- Lets staff see the rice level through the closed lid of a countertop machine.
- It lies between the lid's flat inner face and a stainless frame that clamps it from inside.
- Datum: centre of the frame's opening, which is 234 × 47 mm with 9 mm corner radii.
- The frame has six M3 threads: at 122 mm left and right, 25 mm above and below; and at the middle, 28 mm above and below. The screws come through the lid.
- The flat area inside the lid is 270 × 66 mm.
- Steam, starch, wiping with a wet cloth and the occasional knock. Temperature varies by about 30 K.
- 1,000 a year, plus spares, since panes get scratched.

Steam and knocks in a kitchen rule out glass and brittle acrylic, so the pane is clear polycarbonate, 2 mm thick. It is flat, and a steel-rule die cuts outline and holes in one stroke. The same die serves for spares.

- **Outline:** 254 × 65 mm with 4 mm corners. It overlaps the frame's opening by 10 mm at the ends and 9 mm above and below, and still fits the 66 mm flat.
- **Holes:** six of 3.4 mm on the frame's threads. The two middle ones lie 28 mm out, halfway across the 9 mm border.
- **Growth:** polycarbonate outgrows the steel frame by 244 mm × 48 × 10⁻⁶ × 30 K = 0.35 mm between the end holes, or 0.18 mm at each. The holes leave 0.2 mm around the screws.

Nothing is glued, so a scratched pane is changed with six screws.

The model, in FreeCAD:

```python
"""Window."""

import FreeCAD as App
import Part
from FreeCAD import Vector

CLEAR = {2: 2.4, 3: 3.4, 4: 4.5, 5: 5.5}
WINDOW_PLATE = (254, 65, 4)
WINDOW_T = 2
WINDOW_SCREWS = [(x, way * v) for x, v in ((-122, 25), (0, 28), (122, 25)) for way in (-1, 1)]

width, height, radius = WINDOW_PLATE
pane = Part.makeBox(width, height, WINDOW_T, Vector(-width / 2, -height / 2, 0))
corners = [e for e in pane.Edges if abs(e.Vertexes[0].Z - e.Vertexes[1].Z) > WINDOW_T / 2]
pane = pane.makeFillet(radius, corners)

holes = [Part.makeCylinder(CLEAR[3] / 2, WINDOW_T + 2, Vector(x, y, -1)) for x, y in WINDOW_SCREWS]
pane = pane.cut(holes)

result = pane
Part.show(result)
```
